In a heat press, a vertical ram pushes a hot platen down through a U-shaped steel bracket that can rock a little. This part joins the ram's end to the bracket's cross pin.

- Ram: a 24.95 mm spigot, 25 mm long, below a 30 mm shoulder whose edge has a 0.5 mm chamfer. It has a 12.5 mm cross hole halfway down and a small flat on its rear, 12 mm from the axis, by which the platen is squared.
- Cross pin: 11.95 mm, running left to right through that hole.
- Bracket: 113 mm between its walls. The right wall is pressed on the part by a spring; the left one has 1 mm of play.
- The rocking must end at 2.5° each way. The right wall has a slot for this, 8 mm high, level with the pin and 23 mm behind it.
- Bolt heads reach up to 25 mm below the pin's axis.
- Load: 11.8 kN downwards; 400 parts a year, close to a platen at 200 °C.

The ram's shoulder presses on top and the pin carries at the ends, so the part is a short beam. I mill it from 6061-T6 bar, 112 x 60 x 25 mm, and anodise it.

Its length fills the bracket's 113 mm less the play. Its height equals the spigot's length, so the spigot ends flush. At the middle, 35 mm of width remains beside the 25 mm bore. That gives about 5,900 N × 56 mm / 3,650 mm³ = 91 MPa, well under yield. The shoulder bears on about 166 mm², or 71 MPa.

An M6 hole from the rear takes a set screw that presses on the spigot's flat and squares the platen.

In the right end a hole of 5.98 mm, 11 mm deep and 23 mm behind the pin, takes a pressed 6 mm dowel. In the 8 mm slot it has 1 mm each way: 1/23 rad, or 2.5°.

The part in FreeCAD (millimetres):

```python
"""Cross block."""

import FreeCAD as App
import Part
from FreeCAD import Vector

BLOCK_W = 112
BLOCK_L = 60
BLOCK_H = 25
YOKE_PLAY = 1
LIMIT_D = 6
LIMIT_Y = 23
LIMIT_SEAT = 11
CROSS_PIN_D = 12
RAM_SPIGOT = 25

X = Vector(1, 0, 0)
Y = Vector(0, 1, 0)
Z = Vector(0, 0, 1)

x_min = (YOKE_PLAY - BLOCK_W) / 2
x_max = (YOKE_PLAY + BLOCK_W) / 2

block = Part.makeBox(
    BLOCK_W, BLOCK_L, BLOCK_H, Vector(x_min, -BLOCK_L / 2, -BLOCK_H / 2)
)
ram_bore = Part.makeCylinder(RAM_SPIGOT / 2, BLOCK_H, Vector(0, 0, -BLOCK_H / 2), Z)
pin_bore = Part.makeCylinder(CROSS_PIN_D / 2, BLOCK_W, Vector(x_min, 0, 0), X)
set_screw = Part.makeCylinder(6 / 2, BLOCK_L / 2, Vector(0, 0, 0), Y)  # set screw from the rear
limit_hole = Part.makeCylinder(
    (LIMIT_D - 0.02) / 2, LIMIT_SEAT, Vector(x_max - LIMIT_SEAT, LIMIT_Y, 0), X
)

result = block.cut(ram_bore).cut(pin_bore).cut(set_screw).cut(limit_hole)
Part.show(result)
```
